A spur pinion is keyed to a motor shaft and must be kept from creeping off its end. Your part closes that end. The pinion's flat end face is the datum: its 22 mm bore opens to 23 mm at the chamfer, its keyway reaches 13.8 mm from the axis, and the tooth roots begin at 24.5 mm radius. The shaft stops 2 mm inside the face and has an M6 thread; the cap screw's head is 10 mm across. The screw is set to 3 kN of clamp, and the spur teeth add no steady thrust. There are 15 mm free beyond the face, screw head included. It runs in grease at 3,000 rpm, and 300 are needed each year.

The washer has to bridge a 23 mm opening and press on the pinion without reaching its teeth. A 32 mm disc gives a ring of about 4 mm to bear on and covers the keyway's end.

It bends between the screw head and that ring. Taking half the clamp at a 6 mm arm, the stress across a diameter is 1,500 × 6 / ((32 − 6.6) × 3² / 6) = 236 MPa. C45 at 3 mm thick carries that. The full tightening torque of a high-strength M6 screw would dish it, so the 3 kN setting matters.

The disc is turned from bar, parted off and faced, with a 6.6 mm hole and 0.5 mm chamfers on its rim.

The model, in FreeCAD:

```python
"""End washer."""

import FreeCAD as App
import Part
from FreeCAD import Vector

LEAD = 0.5  # lead-in chamfer
CLEARANCE = {3: 3.4, 4: 4.5, 5: 5.5, 6: 6.6, 8: 9, 10: 11, 12: 13.5, 16: 17.5}

washer = Part.makeCylinder(32 / 2, 3)
rims = [e for e in washer.Edges if isinstance(e.Curve, Part.Circle)]
washer = washer.makeChamfer(LEAD, rims)
washer = washer.cut(Part.makeCylinder(CLEARANCE[6] / 2, 3 + 2, Vector(0, 0, -1)))

result = washer
Part.show(result)
```
